- The body of a small extra weight that rides on top of a gym machine's stack.
- Datum: the axis of a 20 mm guide rod. A 10 mm rod stands 52 mm to its right, in the same plane.
- Bushes for both rods enter from below, 22 mm deep. The large one is 24.9 mm across, with a 7 mm wide groove 12.5 mm from its flange to hold it by. The small one is 14.1 mm and is pressed in.
- A steel face plate is welded on, its back 34 mm in front of the rods' plane.
- A rope end, 32 mm across, moves up and down 108 mm to the right of the datum.
- The complete set should weigh 1.5 kg; everything but this piece comes to about 0.7 kg.
- 300 a year.

About 0.8 kg is missing from the set, and it has to reach from the rods to the face plate. A piece of 50 × 25 mm S235 bar, 95.5 mm long, weighs 0.80 kg once drilled. Laid with its front on the face plate's plane, it ends 16 mm behind the rods, which leaves 3.5 mm of wall behind the larger hole.

The bar runs from 29.5 mm left of the datum to 66 mm right of it, 26 mm clear of the rope end. Its 25 mm thickness takes the bushes' full 22 mm.

The holes are 25 mm for the loose bush and 14 mm for the pressed one, which gives 0.1 mm of grip. An M6 thread from the left end, at mid-thickness, meets the groove of the larger bush, so its set screw holds the bush without squeezing it.

The piece is sawn, drilled and tapped, then welded to its face plate and powder coated with all three holes plugged. A coat of only 0.06 mm would take 0.12 mm off the larger hole, more than its bush's 0.1 mm of play.

The part in FreeCAD (millimetres):

```python
"""Add on weight.

The datum, the axis of the 20 mm rod, is at x = -108, y = 0; z = 0 is the underside, where the bushes enter.
"""

import FreeCAD as App
import Part
from FreeCAD import Vector

WEIGHT = (275, 100, 25)
ROD_X = 108
BUSH_SEAT = 25
THIN_X = -56
THIN_SEAT = 14
ROD_BAR_W = 40
PARK_PLATE = (30, 12)
PARK_PLAY = 2
HANGER_Y = -ROD_BAR_W / 2 - PARK_PLATE[1] - PARK_PLAY
ADD_ON = (50, WEIGHT[2])
ADD_ON_X = (-WEIGHT[0] / 2, -42)

body = Part.makeBox(ADD_ON_X[1] - ADD_ON_X[0], *ADD_ON, Vector(ADD_ON_X[0], HANGER_Y, 0))
body = body.makeFillet(2, [e for e in body.Edges if e.BoundBox.XLength > 1])

bush_hole = Part.makeCylinder(BUSH_SEAT / 2, WEIGHT[2], Vector(-ROD_X, 0, 0))
thin_hole = Part.makeCylinder(THIN_SEAT / 2, WEIGHT[2], Vector(THIN_X, 0, 0))
side_hole = Part.makeCylinder(6 / 2, 24, Vector(ADD_ON_X[0], 0, WEIGHT[2] / 2), Vector(1, 0, 0))

result = body.cut(bush_hole).cut(thin_hole).cut(side_hole)
Part.show(result)
```
